At each end of a robot shoulder's travel, a dog on the arm runs into a rubber-like buffer. Behind the buffer we need something that saves the castings if the arm arrives at full speed.

1. It stands on a flat milled seat with one M6 thread, and carries a buffer Ø32 and 8 thick. The buffer's spigot, 4 long, can be made to suit.
2. From the seat to the buffer's front face is 48.
3. It must bear 53 kN, the drive's peak push and the arm's weight together, without giving way.
4. In an overrun it must take 1,245 J while the arm's weight goes on pushing with 11.7 kN. It must stop the arm within 25 mm and never pass on more than 90 kN.
5. It may be spent after one overrun, and must then be changed with ordinary tools.
6. 300 a year, two to a robot.

The force must stay nearly level while the part gives way. A spring would throw the arm back, and a solid block would pass the shock on. A short tube that folds up does neither, so I turn a cup from 6063-T6, which folds without shattering.

The cup is Ø32 and 40 long with a 3.5 mm wall, so its section is π × 28.5 × 3.5 = 313 mm². At about 236 MPa it folds at 74 kN. The 53 kN of drive and weight give 170 MPa, so they do not fold it. The stopping distance is 1,245 / (74 − 11.7) = 20 mm. I have worked these figures out; a crush test must confirm them.

A floor 4 thick with a 6.6 hole takes one M6 screw, reached through the open end before the buffer's spigot is pushed in. Between spigot and floor 32 mm of plain wall is left, to fold and to hold the folds.

The model, in CadQuery:

```python
"""J2 crush cup."""

import cadquery as cq

LEAD_IN = 0.5
CLEARANCES = {3: 3.4, 4: 4.5, 5: 5.5, 6: 6.6, 8: 9, 10: 11, 12: 13.5}
CUP_FLOOR = 4

# The cup bears the drive's peak torque, but folds up under an overrun at speed, and is then replaced
buffer, cup_wall, cup_length = 32, 3.5, 40

result = (
    cq.Workplane("XY")
    .circle(buffer / 2)
    .extrude(cup_length)
    .faces("<Z").edges().chamfer(LEAD_IN)
    .faces(">Z").workplane()
    .circle(buffer / 2 - cup_wall)
    .cutBlind(CUP_FLOOR - cup_length)
    .faces(">Z").edges(cq.selectors.RadiusNthSelector(0)).chamfer(LEAD_IN)
    .faces(">Z").workplane(origin=(0, 0, cup_length))
    .hole(CLEARANCES[6])
)
```
